This hub sits on a robot joint's motor shaft and carries its slipping brake. Heights start at the inner ring of the shaft's rear bearing, on which the hub stands (ring Ø25 to Ø28.8).
- Shaft end: Ø23.95, up to 11.2 mm; joined for good.
- Brake star: 1 mm thick, bore Ø28.5, lying from 11.6 to 12.6. It is squeezed with 112 N by a wave washer 29 × 34, 1.2 mm high, and slips at 0.7 Nm. The squeeze must be adjustable on a gauge before fitting, and then stay.
- Encoder ring: 20 × 34 × 2.3, top face at 16.5, over a shim of 0 to 0.6 mm.
- Thin bearing 12 × 18 × 4, from 12.2 to 16.2, inside the hub.
- Speed 3,030 rpm; the star rubs dry.
- 6,000 a year.

Star, encoder ring and thin bearing must all run true to the shaft, so one turned piece carries them. 6061 keeps the spinning mass low, and hard anodising gives the dry star a face that wears slowly.

The star bears upward against a Ø34 collar, 1.3 mm thick. Washer, shim ring and two nuts follow from below on an M28 × 1 thread. The nuts set the squeeze on the gauge and are then locked against each other. The fine thread leaves about 1.4 mm of wall over the Ø24 bore.

That bore is bonded to the shaft over some 10 mm. At 0.7 Nm the bond sees less than 0.1 MPa, so no key is needed. Above the collar a thin spigot, Ø19.95 outside and Ø18 inside, centres the encoder ring and houses the bearing. It ends at 16.2, so with the usual 0.3 mm shim the ring stands 0.3 mm proud and nothing else comes near its reader.

CAD program (build123d, mm):

```python
"""Large brake hub. Star, wave spring and shim lie between its collar and two locked nuts.
The bearing's inner ring, where the brief's heights start, lies at z = 4.8; up is the same."""

from dataclasses import dataclass
from math import pi
from build123d import *

BOND = 0.025
BREAK = 0.2  # broken edge
SEAM_GAP = 0.5
RING_SEAT = 1.3
FLANGE_T = 3
PILOT_H = 2
WINDING_H = 3
PRELOAD_GAP = 1.2
SNAP_T = 1
SNAP_LAND = 1.2
END_FLOAT = 0.1
BEARING_FLANGE = (59, 6)
BEARING_GAP = 0.5
OUTPUT_SINK = 2.5
SEAL_SINK = 0.5
SEAL_WALL = 2.5
TUBE_SEAT_L = 5
BRIDGE_PILLARS = (25, 12)  # under and over the cable bridge
BOARD_PILLAR = 22
BOARD_T = 1.6
CATCH_H = 2.3
CATCH_L = 8
CATCH_CLEAR = 0.6
GUIDE_FLOOR = 1
CATCH_SPRING = {"wire": 0.25, "outer": 3.6, "active_coils": 5, "free_length": 8.5, "fitted_length": 4}
STAR_T = 1
BRAKE_SPRING_H = 1.2
SHIM_T = 1
TUBE_PITCH = 0.5
SHIM = {28: 40, 20: 28, 18: 25, 16: 22}  # DIN 988
ENCODER_T, TUBE_END = 2.3, 4.5
READER_H, AIR_GAP, ENCODER_SHIM = 0.9, 0.3, 0.3  # each ring's shim is chosen at assembly to give this air gap
ENCODER_GAP = READER_H + AIR_GAP
POLE_PAIRS, TRACK_PITCH = 32, 3.6  # master track of each encoder ring, and how far inside it the nonius track lies
BRIDGE_RISE = 6.5
LIP = 1
SKIRT = 1.2


@dataclass(frozen=True)
class Module:
    """One size of joint. Z is its axis, with the output below and the cap above; the side port lies on +X at z = 0."""

    name: str
    r: float  # barrel
    seam: float  # end face of the port that the output carries
    port: float  # end face of the side port
    band: float  # length of the ring seat
    blend: float
    rim: tuple  # height and slope of the cap's joint face
    crown: tuple  # height and slope of the cap's top
    cap_taper: float
    cap_pillar: int
    seam_screws: tuple  # count, thread, length
    gear_r: float
    gear_screws: tuple  # count, thread, length, circle
    output_screws: tuple  # the same, then the place of the first screw in pitches, unless that is a half
    pitch_r: float
    spline_r: float
    stack: tuple  # output flange above the seam, circular spline, output bearing, flexspline brim
    motor: tuple  # stator diameter, stack length, rotor diameter
    bearing: tuple  # number, bore, outside, width, inner ring
    seal: tuple  # bore, outside, width
    output_seal: tuple
    shaft_bore: float
    tube: tuple  # outside, bore
    tube_bearing: tuple
    preload: tuple  # wave washer: strip, squeeze
    friction: tuple
    star: tuple  # arms, their width at the ring, radius at their root
    encoder: tuple  # reader, pole width, bore and outside of the magnetic ring
    torque: tuple  # lasting and peak, N m
    speed: int
    amperes: float  # of the motor, at its peak
    plug: str  # series of the motor plug

    port_r = property(lambda m: m.r - 0.5)
    seat_r = property(lambda m: m.r - RING_SEAT)
    mouth_r = property(lambda m: max(m.gear_r, m.r - 3))
    spigot_r = property(lambda m: m.mouth_r - 2)
    spigot_in = property(lambda m: m.spigot_r - m.seam_screws[1] - 2)
    spigot_l = property(lambda m: m.band + 0.5)
    slim = property(lambda m: m.gear_r - m.spline_r <= 5)  # no room for the rollers between the two screw circles
    diaphragm_r = property(lambda m: m.spline_r if m.slim else m.spline_r + 1.5)
    stator_r = property(lambda m: m.motor[0] / 2)
    shaft_r = property(lambda m: m.bearing[1] / 2)
    bearing_r = property(lambda m: m.bearing[2] / 2)
    tube_seat = property(lambda m: m.tube_bearing[1] / 2)
    boss_r = property(lambda m: m.output_seal[1] / 2 + SEAL_WALL)
    collar_r = property(lambda m: m.shaft_r + 4.5)
    encoder_r = property(lambda m: m.encoder[3] / 2)
    reader_r = property(lambda m: POLE_PAIRS * m.encoder[1] / pi - TRACK_PITCH / 2)
    preload_spring = property(lambda m: (m.bearing_r - 2, m.bearing_r - 0.15, PRELOAD_GAP, *m.preload))
    brake_spring = property(lambda m: (m.shaft_r + 2, m.collar_r, BRAKE_SPRING_H, *m.friction))
    motor_shim = property(lambda m: (m.encoder[2], SHIM[m.encoder[2]]))
    output_shim = property(lambda m: (m.tube_bearing[1], m.tube_bearing[4] - 0.1))
    hub_d = property(lambda m: m.bearing[1] + 3)
    skirt_in = property(lambda m: m.r + LIP - SKIRT)
    post_r = property(lambda m: m.r - 8)
    brake_r = property(lambda m: m.r - 10.5)
    wire_r = property(lambda m: m.r - 6.3)
    socket_r = property(lambda m: max(m.r - 15.5, m.encoder_r + 3.7))
    board_r = property(lambda m: m.r - 4.7)
    z_mouth = property(lambda m: m.seam + SEAM_GAP)
    z_spline = property(lambda m: m.seam + m.stack[0])
    z_floor = property(lambda m: m.z_spline - SEAL_SINK - m.output_seal[2])
    z_boss = property(lambda m: m.z_floor - TUBE_SEAT_L)
    z_bearing = property(lambda m: m.z_spline + m.stack[1])
    z_brim = property(lambda m: m.z_bearing + m.stack[2])
    z_outer_ring = property(lambda m: m.z_bearing + BEARING_FLANGE[1] + BEARING_GAP if m.slim else m.z_bearing)
    z_output_screws = property(lambda m: m.seam - m.spigot_l + OUTPUT_SINK if m.slim else m.seam - 1)
    z_front = property(lambda m: m.z_brim + m.stack[3])
    z_shelf = property(lambda m: m.z_front + FLANGE_T)
    z_preload = property(lambda m: m.z_shelf - m.bearing[3] - PRELOAD_GAP)
    z_seal = property(lambda m: m.z_preload - SEAL_SINK - m.seal[2])
    z_iron = property(lambda m: m.z_shelf + 1 + WINDING_H)
    z_step = property(lambda m: m.z_iron + m.motor[1])
    z_pilot = property(lambda m: m.z_step + WINDING_H + 1)
    z_rear = property(lambda m: m.z_pilot + PILOT_H)
    z_deck = property(lambda m: m.z_rear + FLANGE_T)
    z_locating = property(lambda m: m.z_pilot + SNAP_LAND + SNAP_T + END_FLOAT)
    z_lip = property(lambda m: m.z_locating + m.bearing[3])
    z_catch = property(lambda m: m.z_deck + GUIDE_FLOOR + CATCH_SPRING["fitted_length"])
    z_rod = property(lambda m: m.z_catch + CATCH_L + CATCH_H)
    z_star = property(lambda m: m.z_rod + CATCH_CLEAR)
    z_shim = property(lambda m: m.z_star - BRAKE_SPRING_H - SHIM_T)
    z_board = property(lambda m: m.z_deck + BOARD_PILLAR)
    z_top = property(lambda m: m.z_board + BOARD_T)
    z_motor_ring = property(lambda m: m.z_board - ENCODER_GAP - ENCODER_T)
    z_ring_seat = property(lambda m: m.z_motor_ring - ENCODER_SHIM)
    z_hub_top = property(lambda m: m.z_ring_seat + ENCODER_T)
    z_steady = property(lambda m: m.z_hub_top - m.tube_bearing[3])
    z_shaft = property(lambda m: (m.z_floor + 0.6, m.z_steady - 1))
    z_output_ring = property(lambda m: m.z_top + ENCODER_GAP)
    z_bridge = property(lambda m: m.z_deck + BRIDGE_PILLARS[0])
    z_eye = property(lambda m: m.z_bridge + BRIDGE_RISE)
    output_thread = property(lambda m: BEARING_FLANGE[1] if m.slim else 8.5)
    hub_thread = property(lambda m: (m.z_lip, m.z_shim + SHIM_T))
    tube_thread = property(lambda m: (m.z_output_ring + ENCODER_T - 1.5 * TUBE_PITCH, m.z_output_ring + TUBE_END))


LARGE = Module(
    "Large", r=45.5, seam=-59.5, port=60.5, band=8.5, blend=5, rim=(32, 24), crown=(53.5, 9), cap_taper=2,
    cap_pillar=50, seam_screws=(10, 4, 10), gear_r=40, gear_screws=(12, 3, 25, 74), output_screws=(16, 3, 20, 54),
    pitch_r=21.6, spline_r=30, stack=(4, 7, 14.5, 2.5), motor=(60, 16, 36), bearing=(6805, 25, 37, 7, 28.8),
    seal=(25, 32, 4), output_seal=(24, 32, 4), shaft_bore=19, tube=(14, 9), tube_bearing=(6701, 12, 18, 4, 13.8),
    preload=(0.4, 1.3), friction=(0.7, 0.5), star=(3, 4, 7.5), encoder=("iC-MU150", 1.5, 20, 34),
    torque=(44, 54), speed=180, amperes=6.1, plug="VH")


def outline(corners, plane=Plane.XZ):
    """A closed sketch through corners (u, v), (u, v, chamfer) or (u, v, 0, radius); on XZ it is a half section."""
    with BuildSketch(plane) as sketch:
        with BuildLine():
            Polyline([c[:2] for c in corners], close=True)
        make_face()
        for u, v, *size in corners:
            if size:
                corner = sketch.vertices().sort_by_distance((u, v))[0]
                chamfer(corner, size[0]) if size[0] else fillet(corner, size[1])
    return sketch.sketch


def brake_hub_section(m):
    bore, steady, high, collar = m.shaft_r - 0.5, m.tube_bearing[2] / 2, m.z_hub_top, m.z_star + STAR_T
    seat, ring, step = m.hub_d / 2, m.encoder[2] / 2 - BOND, m.z_steady - 0.5
    return outline([(bore, m.z_lip, 0.3), (seat, m.z_lip, 0.3), (seat, collar), (m.collar_r, collar, BREAK), (m.collar_r, m.z_ring_seat),
                    (ring, m.z_ring_seat), (ring, high, 0.3), (steady, high, 0.3), *[(steady, step), (bore, step)] * (steady < bore)])


m = LARGE

with BuildPart() as hub:
    revolve(brake_hub_section(m))

result = hub.part
```
